A brace's cuff slides along a notched aluminium bar, and a finger-operated lever must lock it. Take the lever's pivot as the origin, x toward the bar, y away from the sleeve's mouth.

The pivot is a 2 mm pin in the sleeve's ears, which leave a 4.5 mm slot and end short of y = 11. The bar is 3.2 mm thick and its edge is at x = 5.25. Its notches are 4.4 mm wide and 4.2 mm deep, with a fully round end. The working one is centred at y = -15.5 on the edge, and its flanks slant by 22°, square to a line from the pivot. The sleeve's side wall is at x = 2.

A coil spring, 4 mm across, pushes the tail away from the sleeve at y = 17, with 6.5 N at rest and 14 N when pressed. Its seat in the sleeve is at x = 3.8, and it is 10.5 mm long at rest.

It must hold 100 N along the bar and come free with one finger. Up to 35 mm of length is free beyond the pivot. Used indoors, 80 a year.

Since the flanks are square to the line from the pivot, a pull along the bar that they take goes straight into the pin and can't lift the tooth. I give the tooth the same 22° slant, 4.2 mm of width along the bar and 2 mm of depth. Square to the flanks it is 3.9 mm wide in the 4.4 mm notch, but as drawn its tip corner nearer the pivot has only 0.1 mm to the notch's round end, and the tooth has 0.27 mm the other way, so the play along the bar is 0.4 mm. When the sleeve is pulled away from its mouth, that corner bears before the flank does. The push there runs along the bar, 7.25 mm beside the pin: 100 x 7.25 = 725 N mm lift the tooth, against 6.5 x 17 = 110 N mm from the spring and some 380 N mm from friction at 0.3. It rises by up to 0.8 mm before the flank holds it. That corner must be rounded to 0.7 mm, so that the flank bears first. At 100 N it sees 100 / (4.2 x 4) = 6 MPa in shear, so sintered PA12 is strong enough.

The lever is 4 mm thick, which leaves 0.25 mm on each side in the slot. It swings by 14°, and the tooth then clears the bar's edge by more than 1 mm.

The tail reaches y = 31 and ends in a finger pad, 20 x 7.6 mm, with a shallow slot for grip. Pressed at y = 25, it needs 14 x 17 / 25 = 9.5 N. The pad's inner face is cut at 14°, so that it lies flat on the sleeve when pressed home and gives the swing a firm end. A 4.6 mm pocket keeps the spring in place.

The part in CadQuery (millimetres):

```python
"""Lock lever."""

from math import radians, tan
import cadquery as cq

BAR_W = 30.5
PLAY = 0.3
SLEEVE_W = 37
NOTCH_W = 4.4
NOTCH_DEPTH = 2
NOTCH_SLANT = 22
FINGER_SLOT_Y, FINGER_SLOT, FINGER_SLOT_DEPTH = 25, (9, 2.6), 0.5  # in the lever's finger pad
LEVER_X, LEVER_Y, TOOTH_Y, LEVER_T, LEVER_TAIL, LEVER_GAP, LEVER_SWING, LEVER_PIN_D = -20.5, 20, 4.5, 4, 31, 5.5, 14, 2
SPRING_Y = 17
SPRING_D = 4
SPRING_SEATS = (-6.7, 3.8)


def block(x0, x1, y0, y1, z0, z1):
    return cq.Workplane("XY").box(x1 - x0, y1 - y0, z1 - z0, centered=False).translate((x0, y0, z0))


edge, lean, tail = -BAR_W / 2 - LEVER_X, tan(radians(NOTCH_SLANT)), -SLEEVE_W / 2 - LEVER_X - LEVER_GAP
tooth = [(edge + deep, TOOTH_Y - LEVER_Y + deep * lean + side * (NOTCH_W / 2 - 0.1)) for deep, side in ((0, -1), (NOTCH_DEPTH, -1), (NOTCH_DEPTH, 1), (0, 1))]

# the finger pad
pad = (
    cq.Workplane("YZ", origin=(tail, 0, 0))
    .center((11 + LEVER_TAIL) / 2, 0)
    .rect(LEVER_TAIL - 11, 7.6)
    .extrude(-4.5)
    .edges("|X")
    .fillet(2)
    .faces("<X")
    .edges()
    .chamfer(0.4)
)
finger_slot = (
    cq.Workplane("YZ", origin=(tail - 4.5, FINGER_SLOT_Y, 0))
    .slot2D(*FINGER_SLOT)
    .extrude(FINGER_SLOT_DEPTH)
)
# pressed home, this face lies on the sleeve
relief = block(tail + LEVER_GAP, 10, SPRING_Y, 2 * LEVER_TAIL, -LEVER_T, LEVER_T).rotate((0, 0, 0), (0, 0, 1), LEVER_SWING)
spring_seat = (
    cq.Workplane("YZ", origin=(SPRING_SEATS[0], SPRING_Y, 0))
    .circle(SPRING_D / 2 + PLAY)
    .extrude(4)
)

lever = (
    cq.Workplane("XY")
    .polyline([(edge, 1 - LEVER_Y), *tooth, (edge, -11), (3, -2), (3, 2), (tail, 9), (tail, 14), (tail - 4, 14), (tail - 4, -2), (tail - 2.5, -13), (-2, 1 - LEVER_Y)])
    .close()
    .moveTo(0, 0)
    .circle(LEVER_PIN_D / 2 + 0.15)
    .extrude(LEVER_T / 2, both=True)
    .union(pad)
    .cut(finger_slot)
    .cut(relief)
    .cut(spring_seat)
)

result = lever
```
